- Carries the shoulder motor of a robot arm and lets the belt be tensioned.
- Datum: the motor's axis at mid-travel, on the casting's milled seat; v toward the reducer, u across.
- Motor: 60 mm square flange, 50 mm pilot, four 5.5 mm holes on a 70 mm circle at 45°. It hangs behind the seat in a window 63 mm wide (u) and 66 mm long (v).
- The seat has M4 threads at u = ±37.5, v = 0 and 14.
- A jack screw pushes toward -v from a block at v = 35, at u = -10 and 3 mm above the seat.
- The line between the pulleys lies 26° off v. Along it the motor must move at least 1.2 mm each way.
- Room on the seat: 64 mm in u, 67 mm in v; between v = -10.5 and 24.5 it widens to 88 mm in u. Its corners have a radius of 11 mm, those of the wide part 6 mm. The motor's pulley starts 11.8 mm above the seat.
- Load: a 1.5 kg motor and about 110 N of belt pull at peak, besides the belt's pretension.
- 400 a year.

The window is wider than the motor, so the plate has to bridge it and rest on the casting at both sides. A flat laser-cut plate of S235 does that: a 62 mm square for the motor, with wings out to 43 mm each side for the slots.

It is 5 mm thick, which gives the motor's M5 screws one diameter of thread in the plate itself. No nuts are needed where no spanner reaches. Heads and washers of the slot screws end about 2 mm below the pulley.

The four slots are 4.5 mm wide and allow 1.5 mm each way. Along the belt's slanted line that gives 1.5 × cos 26° = 1.35 mm. The 50.4 mm hole clears the motor's pilot, and the jack screw bears on the plate's plain edge. Zinc plating protects it.

The model, in build123d:

```python
"""J2 motor slide."""

import math
from types import SimpleNamespace as Sizes
from build123d import *

FLOOR = Plane.XY
SIDE = Plane.XZ


def circle_of(d, count, start=0, at=(0, 0)):
    return [polar(d / 2, start + 360 * k / count, at) for k in range(count)]


def polar(r, angle, at=(0, 0)):
    return at[0] + r * math.cos(math.radians(angle)), at[1] + r * math.sin(math.radians(angle))


def corners(u, v, at=(0, 0)):
    return [(at[0] + a * u, at[1] + b * v) for a in (-1, 1) for b in (-1, 1)]


LARGE_PLUG = Sizes(size=(10, 8.5), inside=7, out=7, apart=15)
M400 = Sizes(name="AC servo motor 400 W 200 V, 1.27 N m, 6000 rpm, 60 frame, with 24 V brake and 23-bit absolute encoder", grams=(1150, 350), frame=60, length=114, flange=7, pilot=50, pcd=70, m=5, n=4, shaft=14, reach=30, sockets=18, plug=LARGE_PLUG)
M150 = Sizes(name="AC servo motor 150 W 200 V, 0.48 N m, 6000 rpm, 40 frame, with 24 V brake and 23-bit absolute encoder, sockets in the rear end", grams=(620, 160), frame=40, length=104, flange=6, pilot=30, pcd=46, m=4, n=2, shaft=8, reach=25, sockets=0, aside=(11, 90), plug=LARGE_PLUG)
M4 = Sizes(**vars(M150) | dict(name=M150.name.replace("rear end", "side"), sockets=36))  # J4's
TRAVEL = 1.5  # of a slide, each way
S1 = Sizes(motor=M400, t=6, half=31, corner=10, wing=(43, -8, 22), ear=(59, 12), slots=corners(37.5, 7, (0, 7)), slot=4.5, m=4, diagonal=45)
S2 = Sizes(motor=M400, t=5, half=31, corner=10, wing=S1.wing, ear=None, slots=S1.slots, slot=4.5, m=4, diagonal=45)
S4 = Sizes(motor=M4, t=5, half=21, corner=5, wing=(29.5, -16, 16), ear=None, slots=corners(25, 9), slot=3.6, m=3, diagonal=135)
J1_JACK = Sizes(y=53, length=20, lug=7)  # for J1's slide, which has two jack screws in its own edge; this slide has none


def slide_outline(slide, grow=0.0, travel=0.0):
    half, low, high = slide.wing
    with BuildSketch() as outline:
        RectangleRounded(2 * (slide.half + grow), 2 * (slide.half + grow + travel), slide.corner + grow)
        with Locations((0, (low + high) / 2)):
            RectangleRounded(2 * (half + grow), high - low + 2 * (grow + travel), 5 + grow)
        if slide.ear:
            with Locations((0, high - slide.ear[1] / 2)):
                RectangleRounded(2 * slide.ear[0], slide.ear[1], 2)
    return outline.face()


def rods(plane, points, d, start, end, mode=Mode.ADD):
    add([Solid.make_cylinder(d / 2, abs(end - start), Plane(plane.from_local_coords((*p, min(start, end))), plane.x_dir, plane.z_dir)) for p in points], mode=mode)


def holes(plane, points, d, start, end):
    rods(plane, points, d, start, end, Mode.SUBTRACT)


def across(at, distance, angle=0):
    return circle_of(distance, 2, angle, at)


def motor_screws(motor, diagonal=45):
    return circle_of(motor.pcd, motor.n, diagonal)


def edge_threads(slide):
    """The threads for J1's jack screws and J4's draw screw: points on SIDE, from and to."""
    if slide is S1:
        return [(across((0, slide.t / 2), 2 * J1_JACK.y), slide.ear[1] - slide.wing[2], -slide.wing[2])]
    return [([(0, slide.t / 2)], slide.half, slide.motor.pilot / 2)] * (slide is S4)


slide = S2

with BuildPart() as plate:
    with BuildSketch():
        add(slide_outline(slide))
        Circle(slide.motor.pilot / 2 + 0.2, mode=Mode.SUBTRACT)
        with Locations(*slide.slots):
            SlotCenterToCenter(2 * TRAVEL, slide.slot, rotation=90, mode=Mode.SUBTRACT)
    extrude(amount=slide.t)
    holes(FLOOR, motor_screws(slide.motor, slide.diagonal), slide.motor.m, 0, slide.t)
    for points, start, end in edge_threads(slide):
        holes(SIDE, points, 3, start, end)

result = plate.part
```
